A display module of about 70 g is carried parallel to a larger panel board by four supports at the corners of an 82 x 55 mm rectangle. At each corner both boards are 1.6 mm thick, have a plated 2.5 mm hole, and must be held 5.5 mm apart, face to face. Only the outer face of each board can be reached then, and the two are never taken apart. The panel board bows when someone pushes hard on its keys, up to 50 N, and the supports and their joints share that strain. The yearly need is 8,000, for use in dry air at 0 to 50 °C.

What matters is the distance between two shoulders, so I turn both in one chucking, 5.5 mm apart, and then part the piece off. The post is soldered into both boards. I make it of phosphor bronze, which has no zinc to spoil the solder, so a tin coat directly on it is enough.

The body is 3 mm in diameter. Over a 2.5 mm hole that leaves a seat 0.25 mm wide all round, or 0.15 mm at the narrowest with the post pushed to one side. The spigots are 2.3 mm, giving 0.2 mm of play for solder and for lining up four posts at once. Each is 2.6 mm long, so 1 mm stands out of the board for the fillet. The ends have 0.3 mm chamfers to enter easily.

The post is stiff and short, so a bowing panel loads the solder more than the bronze. That joint needs testing at 50 N.

The model, in CadQuery:

```python
"""Display post."""

import cadquery as cq

TAIL = 1.0
PANEL_T = 1.6
LEAD = PANEL_T + TAIL
POST_D, POST_H, POST_CHAMFER = 3, 5.5, 0.3
POST_HOLE, SOLDER_PLAY = 2.5, 0.2  # holes and spigots
SPIGOT = POST_HOLE - SOLDER_PLAY

result = (
    cq.Workplane("XY")
    .circle(POST_D / 2)
    .extrude(POST_H)
    .faces("<Z")
    .workplane(origin=(0, 0, 0))
    .circle(SPIGOT / 2)
    .extrude(LEAD)
    .faces(">Z")
    .workplane(origin=(0, 0, 0))
    .circle(SPIGOT / 2)
    .extrude(LEAD)
    .faces("<Z or >Z")
    .edges()
    .chamfer(POST_CHAMFER)
)
```
